Under the top of a writing desk, behind its drawers, a member is needed to help the top span between the end walls under a 900 N load. Take the desk's centre and the top's front edge as datums. The drawer boxes end 424 mm behind that edge. Four 8 mm dowels stand 18 mm down out of the top, 438 mm behind the edge, at x = ±200 and ±600. The member passes through two 19 mm walls centred at x = ±327, which will be notched from above to suit it. Its ends enter housings 10 mm deep in the end walls, whose inner faces are at x = ±794.5. Notches and housings are routed, with 4.5 mm radii in their lower corners. Nothing may hang more than 89 mm below the top, to clear knees and chair arms. The desk stands in heated rooms, and 300 are built a year.

Depth does the work in a beam, so the rail stands on edge: 70 mm deep and 20 mm thick. The same section laid flat would have about a twelfth of the stiffness. It stays 19 mm above the knee limit, and its front face is 4 mm behind the drawers.

It is oak, sawn from planed strip with one section along its length. The length is 1608 mm, which leaves 0.5 mm free at each end of the housings, since the dowels locate it. Both lower edges have 5 mm chamfers. Square edges would ride on the 4.5 mm radii in the notches and hold the rail off its seat.

The four dowel bores in the upper edge are 8 mm in diameter and 19 mm deep, 1 mm more than the dowels need. They leave 6 mm of oak on each side.

The part in FreeCAD (millimetres):

```python
"""Rail, as it stands in the desk: x = 0 is the desk's centre, y = 0 lies 438 mm behind the top's front edge, and z = 0 is the top's underside."""

import FreeCAD as App
import Part
from FreeCAD import Vector

PLAY = 0.5  # where dowels locate a piece and it only passes another
PANEL = 19
KNEE_W = 635
BAY_W = 458
BAY_IN = KNEE_W / 2 + PANEL
BAY_OUT = BAY_IN + BAY_W
RAIL_T = 20
RAIL_H = 70
HOUSING = 10
NOTCH_CHAMFER = 5
DOWEL_D, DOWEL_LENGTH, DOWEL_REACH = 8, 30, 12
GLUE_ROOM = 1  # beyond the end of the dowel, which reaches 12 into the top and the rest into the rail
EDGE_BORE = DOWEL_LENGTH - DOWEL_REACH + GLUE_ROOM
RAIL_DOWEL_XS = range(-600, 601, 400)

x_end = BAY_OUT + HOUSING - PLAY
y_side = RAIL_T / 2
profile = Part.makePolygon([
    Vector(-x_end, -y_side, 0),
    Vector(-x_end, -y_side, -RAIL_H + NOTCH_CHAMFER),
    Vector(-x_end, -y_side + NOTCH_CHAMFER, -RAIL_H),
    Vector(-x_end, y_side - NOTCH_CHAMFER, -RAIL_H),
    Vector(-x_end, y_side, -RAIL_H + NOTCH_CHAMFER),
    Vector(-x_end, y_side, 0),
    Vector(-x_end, -y_side, 0),
])
rail = Part.Face(profile).extrude(Vector(2 * x_end, 0, 0))

for x in RAIL_DOWEL_XS:
    rail = rail.cut(Part.makeCylinder(DOWEL_D / 2, EDGE_BORE, Vector(x, 0, -EDGE_BORE)))

result = rail
Part.show(result)
```
